This rod carries the push and pull between the linkage of a prosthetic knee and the piston of its air damper, up to 650 N either way over a 29 mm stroke. Heights count from the piston's top face, with the piston at the top of its stroke. The piston has an 8 mm centring seat, 3.25 mm deep, and an M5 screw from below; a 1 mm rubber ring round the screw needs a gap of 0.75 mm on the seat's floor. The rod slides in a 14 mm plastic bush whose top is at 13.7 mm, and through a rubber seal and wiper that it enters from above, piston end first; the wiper's top is at 17.7 mm. At 52 mm a 4 mm pin, 11.8 mm long, joins it to a 5 mm thick link that leans up to 18 degrees. Two flanges 14.4 mm apart swing past that end. Rain and dust reach it; 500 a year.

Seals and dust call for a hard, smooth, rustproof surface, so I turn the rod from 420 stainless, mill its fork, induction-harden the shank to 50 HRC and grind it to 13.96 mm. The leaning link pushes sideways with about 210 N. Over the 38.3 mm down to the bush that bends the rod to only 30 MPa.

The top is a fork with a 5.4 mm slot for the link. Flats bring it down to 12 mm across, which clears the passing flanges by 1.2 mm a side and still covers the pin. The pin slides through one eye of 4.02 mm and is pressed into the other, 3.98 mm, with an anvil behind that cheek, so pressing does not spread the fork.

Flats and slot both start at 47 mm, to stay clear of the wiper. Flats from 46.5 mm would reach 17.5 mm at the bottom of the stroke, 0.2 mm below the wiper's top, where their edge can nick its lip. From 47 mm they stop at 18 mm: that leaves 0.3 mm over the wiper, and 0.25 mm under the link's eye of 4.75 mm radius.

At the foot, a 7.97 mm spigot centres the piston against a flat shoulder, with an M5 thread inside. A 20 degree taper, 1.6 mm long, lets the rod enter wiper and seal without cutting them.

The part in build123d (millimetres):

```python
"""Piston rod. z = 0 is its shoulder, on the piston's top face; F, PISTON_Z, ROD_TOP, ROD_FLATS_Z and ROD_SLOT_Z count from 87.5 mm below that."""

import math
from build123d import *

F = (0, 139.5)
RUN = 0.03
UNDERSIZE = 0.02
EDGE = 0.5
SMALL_EDGE = 0.3
LINK_PIN = 4
BAND_D = 41
ROD_D, ROD_TOP, ROD_FLATS, ROD_SLOT, ROD_CROWN = 14, 145.5, 12, 5.4, 2.5
ROD_FLATS_Z, ROD_SLOT_Z, ROD_FILLET = 134.5, 134.5, 0.5  # at the bottom of the stroke flats and slot stay 0.3 above the wiper's top
ROD_LEAD_IN, ROD_LEAD_IN_L = 20, 1.6  # the rod goes down through wiper and seal with this end first
PISTON_Z = (75.5, 87.5)
ROD_SPIGOT = 8
ROD_SPIGOT_L = 2.5
PISTON_SCREW = 5
ROD_THREAD_L = 10.5
ROD_CORE_L = 12.5
DOWN = (Align.CENTER, Align.CENTER, Align.MAX)
ACROSS = (90, 0, 0)  # turns a piece's z to -y, the near side


def half_section(points):
    """The face on XZ inside points (radius, z), to be revolved about z."""
    with BuildSketch(Plane.XZ) as section:
        Polygon(*points, align=None)
    return section.sketch.face()


def point_of(d, angle=118):
    """Height of a drill's point."""
    return d / 2 / math.tan(math.radians(angle / 2))


def drilled(d, depth, angle=118):
    """What a drill takes out, from z = 0 down."""
    with BuildPart() as hole:
        revolve(half_section([(0, 0), (0, -depth - point_of(d, angle)), (d / 2, -depth), (d / 2, 0)]))
    return hole.part


def ends(radius, low, high, edge=EDGE):
    return [(radius - edge, low), (radius, low + edge), (radius, high - edge), (radius - edge, high)]


def turned(profile, grooves=(), bore=0):
    """A profile revolved about z, less its grooves and a through bore."""
    with BuildPart() as piece:
        revolve(half_section([(bore / 2, profile[0][1]), *profile, (bore / 2, profile[-1][1])]))
        for d, low, high in grooves:
            revolve(half_section([(d / 2, low), (BAND_D, low), (BAND_D, high), (d / 2, high)]), mode=Mode.SUBTRACT)
    return piece.part


ROD_L, ROD_R = ROD_TOP - PISTON_Z[1], ROD_D / 2 - 0.02
ROD_FOOT = ROD_R - ROD_LEAD_IN_L * math.tan(math.radians(ROD_LEAD_IN))
ROD = [*ends((ROD_SPIGOT - RUN) / 2, -ROD_SPIGOT_L, 0, SMALL_EDGE)[:2], ((ROD_SPIGOT - RUN) / 2, 0), (ROD_FOOT, 0), (ROD_R, ROD_LEAD_IN_L), (ROD_R, ROD_L)]
ROD_EYES = (LINK_PIN + UNDERSIZE, LINK_PIN - UNDERSIZE)  # the pin slides through the near cheek and is pressed into the far one, against an anvil

with BuildPart() as rod:
    add(turned(ROD))
    fillet(rod.faces().sort_by(Axis.Z)[-1].edges(), ROD_CROWN)
    with BuildSketch(Plane.YZ):
        with Locations(*[(s * (ROD_FLATS + ROD_D) / 2, ROD_FLATS_Z - PISTON_Z[1]) for s in (1, -1)]):
            RectangleRounded(ROD_D, ROD_L, ROD_FILLET, align=(Align.CENTER, Align.MIN))
        with Locations((0, ROD_SLOT_Z - PISTON_Z[1])):
            RectangleRounded(ROD_SLOT, ROD_L, ROD_FILLET, align=(Align.CENTER, Align.MIN))
    extrude(amount=ROD_D, both=True, mode=Mode.SUBTRACT)
    with Locations(Location((0, -ROD_FLATS / 2, F[1] - PISTON_Z[1]), ACROSS)):
        for d, depth in zip(ROD_EYES, (ROD_FLATS / 2, ROD_FLATS)):
            Cylinder(d / 2, depth, align=DOWN, mode=Mode.SUBTRACT)
        Cone(LINK_PIN / 2, LINK_PIN / 2 + SMALL_EDGE, SMALL_EDGE, align=DOWN, mode=Mode.SUBTRACT)
    with Locations(Location((0, 0, -ROD_SPIGOT_L), (180, 0, 0))):
        add(drilled(PISTON_SCREW - 0.8, ROD_CORE_L, 140), mode=Mode.SUBTRACT)
        Cylinder(PISTON_SCREW / 2, ROD_THREAD_L, align=DOWN, mode=Mode.SUBTRACT)

result = rod.part
```
